The input stage of a gearbox needs its fixed ring gear. It drops into a housing bore of 160 against a shoulder, which is zero here.

Three planets with 33 teeth, module 1.5, run 41.25 off axis between 0.65 and 21.65. They are case-hardened and not ground, so they may have grown slightly. The stage's carrier turns in a ball bearing 110 x 140 x 16 that starts at 24, and this part must hold the bearing's outer ring.

The housing ends at 24.5. From there to 36 a rear cover, also bored 160, is centred on this part, and the joint must keep grease in and water out. Four 6 mm dowels stand 8 proud of the shoulder on a 149 circle, on the diagonals.

Torque is 320 N m, 960 in an emergency stop. We build 300 a year.

Orbit and planets call for 88 teeth. Each planet pushes with only 320 / 0.066 / 3 = 1.6 kN, so tempered 42CrMo4 is enough and the teeth stay as broached, free of quench distortion.

The roots are 135.75 and the bearing seat is 140, so the broach passes right through. The tooth gaps are cut 0.04 wider than nominal to leave room for the planets' growth.

I turn the ring from hollow bar: 159.96 outside and 35.5 long, so 11 stand out of the housing to centre the cover. A groove there, 2 deep and 3.3 wide, squeezes a 2.5 cord by a fifth. The bearing's outer ring slides into its seat.

Four holes of 6.1 take the dowels. In an emergency stop each carries 960 / 0.0745 / 4 = 3.2 kN, or 114 MPa in shear. Retaining compound fixes and seals the ring in the housing.

The model, in CadQuery:

```python
"""First ring."""

import math
import cadquery as cq

edge = 0.5
corner_angles = [45 + 90 * k for k in range(4)]
dowel_play = 0.1
slip = 0.04
lead = 1
end_play = 0.3
carrier_bearing_d = 140  # ISO 15 61822
cord_groove_depth = 2
cord_groove_width = 3.3
ring_dowel_d = 6
ring_dowel_drill = 5.8
ring_dowel_hole_depth = 9
sun_teeth = 22
planet_teeth = 33
pressure_angle = 20
ring_teeth = sun_teeth + 2 * planet_teeth
first_module = 1.5
first_ring_thinning = 0.04
first_window_at = 292
carrier_bearing_at = 316
rear_cord_at = 322.5
first_ring_end = 327.5
first_ring_d = 160
ring_dowel_circle = 149
first_teeth_end = carrier_bearing_at - end_play


def ring_bore(module):
    return module * (ring_teeth - 2)


def drill_point(d, angle=140):
    return d / 2 / math.tan(math.radians(angle / 2))


def polar(radius, degrees):
    return radius * math.cos(math.radians(degrees)), radius * math.sin(math.radians(degrees))


def around(circle, angles):
    return [polar(circle / 2, a) for a in angles]


def involute_wheel(module, teeth, thickness, low, high, tip, angle=pressure_angle):
    """A toothed outline with a tooth on x: involute flanks from the radius low to high, joined by arcs through root and tip."""
    pitch, step = module * teeth / 2, 360 / teeth
    base = pitch * math.cos(math.radians(angle))
    roll = lambda r: math.sqrt(max((r / base) ** 2 - 1, 0))
    involute = lambda t: t - math.atan(t)
    rolls = [roll(low) + (roll(high) - roll(low)) * k / 4 for k in range(5)]
    flank = [(base * math.hypot(1, t), math.degrees(thickness / 2 / pitch + involute(roll(pitch)) - involute(t))) for t in rolls]
    foot, crest = flank[0][1], flank[-1][1]
    wheel = cq.Workplane("XY").moveTo(*polar(low, -foot))
    for middle in (k * step for k in range(teeth)):
        wheel = (
            wheel.spline([polar(r, middle - a) for r, a in flank[1:]], includeCurrent=True)
            .threePointArc(polar(tip, middle), polar(high, middle + crest))
            .spline([polar(r, middle + a) for r, a in flank[-2::-1]], includeCurrent=True)
            .threePointArc(polar(low, middle + step / 2), polar(low, middle + step - foot))
        )
    return wheel.close()


def ring_gaps(module, thinning):
    """What the broach takes from a ring: it leaves round roots, and a gap on x."""
    low, high, tip = (module * (ring_teeth / 2 + k) for k in (-1.1, 1.05, 1.25))
    return involute_wheel(module, ring_teeth, math.pi * module / 2 + thinning, low, high, tip)


def blind_hole(d, depth, drill, drilled):
    """A tapped or reamed hole that goes up from z = 0, with its drill's point."""
    return (
        cq.Workplane("XZ")
        .polyline([
            (0, 0),
            (d / 2, 0),
            (d / 2, depth),
            (drill / 2, depth),
            (drill / 2, drilled),
            (0, drilled + drill_point(drill)),
        ])
        .close()
        .revolve(360, (0, 0, 0), (0, 1, 0))
    )


outside_r = (first_ring_d - slip) / 2
groove_r = first_ring_d / 2 - cord_groove_depth
bore_r = ring_bore(first_module) / 2
bearing_r = carrier_bearing_d / 2

# the half section, from the output end toward the motor and back
ring = (
    cq.Workplane("XZ", origin=(0, 0, -first_window_at))
    .polyline([
        (bore_r, first_window_at),
        (bore_r, first_teeth_end - edge),
        (bore_r + edge, first_teeth_end),
        (bearing_r, first_teeth_end),
        (bearing_r, first_ring_end - edge),
        (bearing_r + edge, first_ring_end),
        (outside_r - lead, first_ring_end),
        (outside_r, first_ring_end - lead),
        (outside_r, rear_cord_at + cord_groove_width / 2),
        (groove_r, rear_cord_at + cord_groove_width / 2),
        (groove_r, rear_cord_at - cord_groove_width / 2),
        (outside_r, rear_cord_at - cord_groove_width / 2),
        (outside_r, first_window_at + edge),
        (outside_r - edge, first_window_at),
    ])
    .close()
    .revolve(360, (0, 0, 0), (0, 1, 0))
)

dowel_hole = blind_hole(ring_dowel_d + dowel_play, ring_dowel_hole_depth, ring_dowel_drill, ring_dowel_hole_depth + 1)
for x, y in around(ring_dowel_circle, corner_angles):
    ring = ring.cut(dowel_hole.translate((x, y, 0)))

ring = ring.cut(ring_gaps(first_module, first_ring_thinning).extrude(first_ring_end - first_window_at))

result = ring
```
